A bomb disposal robot's removable deck, 434 mm wide, sits between welded hull walls 440 mm apart and is held by M6 screws that pass 6.6 mm holes in the walls and enter its edges; this part fills the gap at each screw, nominally 3 mm, so that tightening doesn't pull the wall inward. It must go in from above with the screw already started, and the deck's edge face reaches 7 mm above the screw's axis, where sealant begins, and 10 mm below it, with screws 70 mm apart. The same part serves a 12 mm thick cross beam with two screws 35 mm apart, one above the other, where it enters from the front and drops into place; 264 are needed a year.

The part has to slip over a screw that is already there, so it is a small fork: a 30 × 14 mm plate with a 6.6 mm slot open at the lower edge. The slot's round end sits on the screw's axis, and the plate hangs there until the screw is tight.

The height of 14 mm puts the top edge 7 mm above the axis, level with the end of the deck's face, which leaves the sealant its full depth. The length of 30 mm leaves 11.7 mm of metal on each side of the slot and 40 mm to the next shim.

It is laser cut from 3 mm 5052 sheet, the nominal gap. Where the weld has moved a wall, the gap seldom matches a sheet: 3 mm in a gap of 3.6 mm would still let the screw pull the wall in by 0.6 mm. There the same outline is cut from thinner sheet and from shim stock down to 0.1 mm, and stacked until the gap is full. Corners of 2 mm radius keep it from catching on the way down.

The model, in CadQuery:

```python
"""Deck shim. It hangs on a side screw, between the wall and the deck or the cross beam."""

import cadquery as cq

DECK_PLAY, DECK_SHIM = 3, (30, 14)  # the welded hull holds 3 over its width and length; each shim is chosen to fill its gap
CLEAR = {3: 3.4, 4: 4.5, 5: 5.5, 6: 6.6, 8: 9, 10: 11, 12: 13.5}

result = (
    cq.Workplane("XY")
    .box(*DECK_SHIM, DECK_PLAY, centered=(True, True, False))
    .edges("|Z")
    .fillet(2)
    .faces(">Z")
    .workplane(origin=(0, 0, 0))
    .center(0, (CLEAR[6] / 2 - DECK_SHIM[1]) / 2)
    .slot2D(DECK_SHIM[1] + CLEAR[6] / 2, CLEAR[6], 90)
    .cutThruAll()
)
```
